A robot's lamp tower rises from a printed drum, made in four segments because the printer takes 250 mm. This is the rear one, from 30° to 150°. The datum is the centre of the deck's top face: y to the rear, z up.

- Deck: a ring 254 mm across with a rear arm 90 mm wide to y = 187, M5 threads at (±52, 76), and 10 mm posts at (±60, 60).
- A battery of 77 x 181 mm must pass an 84 x 188 mm window and a 148 mm circle in the floor.
- Side segments: drum 238 mm across, 3 mm wall, with a 10 mm vent slot on each seam from z = 23 to 114. Their keys, 10 x 12 x 5 mm, reach in at radius 98 on the floor. Pins of 3 x 12 mm cross the seams at radius 110, z = 126.
- Above: a steel dish, 206 mm across, its rim at z = 131.5.
- Stop button at z = 77, facing the rear: 22 mm body, 29.5 mm collar, panel up to 5 mm thick. Its contacts reach 47 mm behind the panel's front, and are unclipped before the battery is lifted out. Blows of 150 N.
- UV-C; 60 °C. 50 a year.

Parting the drum at the vent slots shortens the glued seams and leaves this segment about 213 x 150 mm on the bed. It prints in PETG, standing on its arm, and the ledge inside rises at 45° so that it needs no support. PETG bears the 60 °C, and paint keeps the UV-C off.

The floor is 5 mm thick. Its 8 mm holes take brass sleeves that bear the M5 screws' preload, and 12 mm holes clear the posts. Pockets with 0.2 mm of play take the neighbours' keys, and the pins line up the top of each seam.

The upper lip surrounds the dish with 0.5 mm all round. The ledge below its rim leaves 1.5 mm, so the dish never rests on plastic.

The button needs a flat face on a round wall. A seat of 34 x 34 mm, 5 mm thick, gives it one and stiffens the 3 mm wall. A 150 N blow is estimated at 8 MPa across the layers, which hold about 17; that is still to be tested. The 22.3 mm hole has a 45° crown for printing, cut short under the collar.

The part in CadQuery (millimetres):

```python
"""Turret rear. Here z = 0 is the ground under the robot, 263 mm below the deck's top face."""

import math
import cadquery as cq

SLEEVE = {4: (4.5, 6, 9, 0.8), 5: (6, 8, 12, 1)}  # flanged brass sleeves bear the screws' preload through the prints: bore, outside, flange, its thickness
PLATE = 5
STOP_COLLAR = 29.5  # collar diameter
STOP_MAX_PANEL = 5  # thickest panel
BASE = 432
WALL = 3
PANEL_R = 4
SHOULDER_Z = 258
FRONT_TOP, SIDE_TOP, ARM_TIP = 88, 56, 187  # widths of the deck's arms less 2 mm, front and rear, then sides; how far they all reach
BUTTON_HOLE = 22.3
DECK_R, DECK_HOLE_R, DECK_BLEND, DECK_MARGIN = 127, 74, 10, 4
DECK_Z = SHOULDER_Z + PLATE
TURRET_R, TURRET_Z, TURRET_ROUND, TURRET_BLEND, ARM_T, ARM_ROUND = 119, 397, 9, 26, 7, 3
LIP_R, LIP_Z, LEDGE_Z, MOUTH_R = 107.5, 401, 393, 100
SLOT_W, SLOT_Z, SLOT_ANGLES = 10, (286, 377), (30, 150, 210, 330)
TURRET_SCREWS, TURRET_FLOOR = [(-86, 0), (86, 0), *[(x, y) for y in (-76, 76) for x in (-52, 52)]], 5
BATTERY_WAY = (84, 188, 4)  # the battery lifts out through the deck and the turret
DOWEL, DOWEL_R, DOWEL_Z, KEY, KEY_R, JOINT_PLAY = (3, 12), 110, 389, (10, 12), 98, 0.2  # a dowel above and a key below line up each seam of the turret
STOP_Y, STOP_Z, STOP_SEAT = TURRET_R + 0.5, 340, 34  # stop button in the turret's back
FOOT_D = 206
POST_D = 10
POST_XY = 60


def polar(r, angle):
    return r * math.cos(math.radians(angle)), r * math.sin(math.radians(angle))


def cross(margin, height):
    """Plan of the deck, a ring with four arms, drawn in by margin except at the arms' ends."""
    return (
        cq.Workplane("XY")
        .circle(DECK_R - margin)
        .extrude(height)
        .union(cq.Workplane("XY").rect(FRONT_TOP + 2 - 2 * margin, 2 * ARM_TIP).extrude(height))
        .union(cq.Workplane("XY").rect(2 * ARM_TIP, SIDE_TOP + 2 - 2 * margin).extrude(height))
        .edges("|Z")
        .filter(lambda e: math.hypot(e.Center().x, e.Center().y) < DECK_R + 1)
        .fillet(DECK_BLEND + margin)
        .edges("|Z")
        .filter(lambda e: math.hypot(e.Center().x, e.Center().y) > ARM_TIP)
        .fillet(PANEL_R)
    )


def deck_window():
    """The battery's way up, with room at its sides for fingers and leads"""
    width, length, radius = BATTERY_WAY
    deck = cq.Workplane("XY", origin=(0, 0, DECK_Z))
    return (
        deck.circle(DECK_HOLE_R)
        .extrude(TURRET_FLOOR)
        .union(deck.rect(width, length).extrude(TURRET_FLOOR))
        .edges("|Z")
        .filter(lambda e: abs(e.Center().y) > 1)
        .fillet(radius)
    )


def turret():
    """The drum with its four arms, whole."""
    arm, bore, far = DECK_Z + ARM_T, TURRET_R - WALL, ARM_TIP + 20
    drum = (
        cq.Workplane("XZ")
        .moveTo(0, DECK_Z)
        .lineTo(far, DECK_Z)
        .lineTo(far, arm)
        .lineTo(TURRET_R + TURRET_BLEND, arm)
        .tangentArcPoint((TURRET_R, arm + TURRET_BLEND), relative=False)
        .lineTo(TURRET_R, TURRET_Z - TURRET_ROUND)
        .tangentArcPoint((TURRET_R - TURRET_ROUND, TURRET_Z), relative=False)
        .lineTo(LIP_R, TURRET_Z)
        .lineTo(LIP_R, LIP_Z - 2)
        .tangentArcPoint((LIP_R - 2, LIP_Z), relative=False)
        .lineTo(0, LIP_Z)
        .close()
        .revolve(360, (0, 0, 0), (0, 1, 0))
        .intersect(cross(DECK_MARGIN, LIP_Z))
    )
    flanks = drum.faces().filter(lambda f: f.BoundingBox().zmin < DECK_Z + 1 < f.BoundingBox().zmax)
    drum = flanks.edges().filter(lambda e: e.BoundingBox().zmin > DECK_Z + 1).fillet(ARM_ROUND)

    seat, floor, ledge = FOOT_D / 2 + 0.5, DECK_Z + TURRET_FLOOR, LEDGE_Z - 2
    hollow = (
        cq.Workplane("XZ")
        .moveTo(0, DECK_Z)
        .lineTo(DECK_HOLE_R, DECK_Z)
        .lineTo(DECK_HOLE_R, floor)
        .lineTo(bore - 3, floor)
        .tangentArcPoint((bore, floor + 3), relative=False)
        .lineTo(bore, ledge - bore + MOUTH_R)
        .lineTo(MOUTH_R, ledge)
        .lineTo(MOUTH_R, LEDGE_Z)
        .lineTo(seat, LEDGE_Z)
        .lineTo(seat, LIP_Z)
        .lineTo(0, LIP_Z)
        .close()
        .revolve(360, (0, 0, 0), (0, 1, 0))
    )
    drum = drum.cut(hollow)

    for angle in SLOT_ANGLES:
        plane = cq.Plane((*polar(bore - 5, angle), sum(SLOT_Z) / 2), (0, 0, 1), (*polar(1, angle), 0))
        drum = drum.cut(cq.Workplane(plane).slot2D(SLOT_Z[1] - SLOT_Z[0], SLOT_W).extrude(15))
    drum = drum.cut(deck_window())
    for angle in SLOT_ANGLES:
        dowel = (
            cq.Workplane("XZ", origin=(*polar(DOWEL_R, angle), DOWEL_Z))
            .circle((DOWEL[0] + JOINT_PLAY) / 2)
            .extrude((DOWEL[1] + 1) / 2, both=True)
        )
        drum = drum.cut(dowel)

    deck = cq.Workplane("XY", origin=(0, 0, DECK_Z))
    posts = deck.rarray(2 * POST_XY, 2 * POST_XY, 2, 2).circle((POST_D + 2) / 2).extrude(TURRET_FLOOR)
    screws = deck.pushPoints(TURRET_SCREWS).circle(SLEEVE[5][1] / 2).extrude(TURRET_FLOOR)
    return drum.cut(posts).cut(screws)


def turret_segment(first, last):
    """The turret is wider than the printer's bed, and is glued up from four segments that part at its slots"""
    play = 2 * JOINT_PLAY
    sector = cq.Workplane("XY").polyline([(0, 0), polar(BASE, first), polar(BASE, last)]).close().extrude(LIP_Z)
    keys = (
        cq.Workplane("XY", origin=(0, 0, DECK_Z))
        .pushPoints([polar(KEY_R, a) for a in (first, last)])
        .rect(KEY[0] + play, KEY[1] + play)
        .extrude(TURRET_FLOOR)
    )
    return turret().intersect(sector).cut(keys)


inside, low, high, r = STOP_Y - STOP_MAX_PANEL, STOP_Z - STOP_SEAT / 2, STOP_Z + STOP_SEAT / 2, BUTTON_HOLE / 2

# flat seat of the stop button
stop_seat = (
    cq.Workplane("YZ")
    .polyline([(inside, high), (inside, low), (TURRET_R - 2, low - 4), (STOP_Y, low), (STOP_Y, high)])
    .close()
    .extrude(STOP_SEAT / 2, both=True)
)

# a crown for printing, cut short under the collar
shoulder, crown = r / math.sqrt(2), (STOP_COLLAR - 3) / 2
half_crown = 2 * shoulder - crown
button_hole = (
    cq.Workplane("XZ", origin=(0, inside - 1, STOP_Z))
    .moveTo(shoulder, shoulder)
    .threePointArc((0, -r), (-shoulder, shoulder))
    .lineTo(-half_crown, crown)
    .lineTo(half_crown, crown)
    .close()
    .extrude(-(STOP_MAX_PANEL + 2))
)

rear = turret_segment(*SLOT_ANGLES[:2]).union(stop_seat).cut(button_hole)

result = rear
```
